- Carries the worm of a folding corkscrew and pivots in a pocket knife's handle.
- Datum: pivot axis and the shank's underside; x points to the worm. Pin diameter 2.42 mm.
- Layer height 1.9 mm.
- The worm is 2.4 mm wire of hardenable stainless. Its straight stem starts at x = 6.3 and runs 5 mm along +x, centred at y = 2.6 and 1.3 mm above the underside. The two must become one piece.
- The worm's axis lies at y = 1.6, 3.6 mm above the underside.
- Pull: 400 N along that axis, with the tool open at 87 degrees.
- A spring carries the tang 2.5 mm from the pivot, shut and open, and yields about 0.5 mm between. Open, a step meets its back, 3 mm from the pivot.
- 300,000 a year.

The pull does not run through the shank: it acts 3.6 - 0.92 = 2.7 mm to one side. At the pin hole, 3.0 mm of metal, 1.84 mm thick, carries 400 / 5.5 = 72 MPa of tension and 1,070 / 1.69 = about 630 MPa of sideways bending. That calls for hardened steel, and 420 stainless also welds to the worm's wire when preheated.

The joint is a lap. The shank runs on beside the wire to x = 9.5, with its edge at y = 1.4 touching the wire's side. That gives about 2.8 mm of seam on each face. A small step at x = 6 stands 0.3 mm behind the wire's end. Welding comes first, then shank and worm are hardened together, so the heat leaves no soft zone. The seam still needs a pull test.

The blank comes from 1.9 mm strip and is ground to 1.84 mm. Its hole is drilled, since only 1.25 mm remains beside it. The tang's flats at 2.5 mm rest on the spring.

The part in CadQuery (millimetres):

```python
"""Corkscrew shank."""

from math import radians, tan
import cadquery as cq

THICK = 1.9
PLAY = 0.06  # a tool is ground so much thinner than its spring
THICK_T = THICK - PLAY
PIN_HOLE = 2.5
BACK_OPEN = 87
BACK_FLAT, BACK_STOP, BACK_KICK = 2.5, 3, 7
BACK_LEAN = tan(radians(90 - BACK_OPEN))
BACK_TANG = [(3.2, BACK_STOP, 2), (-BACK_FLAT - BACK_STOP * BACK_LEAN, BACK_STOP, 2.5), (BACK_FLAT * (BACK_LEAN - 1), -BACK_FLAT, 1.2), (BACK_KICK, -BACK_FLAT, 0.8)]
WIRE_D = 2.4
STEM = cq.Vector(6.3, 2.6, 1.3)
LAP_X, LAP_Y = STEM.x - 0.3, STEM.y - WIRE_D / 2
SHANK = [*BACK_TANG, (9.5, -1.3, 0.6), (9.5, LAP_Y, 0.4), (LAP_X, LAP_Y, 0.3), (LAP_X, LAP_Y + WIRE_D, 0.4)]

corners = SHANK
thickness = THICK_T
holes = ((0, 0),)

part = cq.Workplane("XY").polyline([c[:2] for c in corners]).close().extrude(thickness)
for x, y, radius in corners:
    part = part.edges("|Z").edges(cq.selectors.NearestToPointSelector((x, y, thickness / 2))).fillet(radius)

result = part.faces(">Z").workplane(origin=(0, 0, 0)).pushPoints(holes).hole(PIN_HOLE)
```
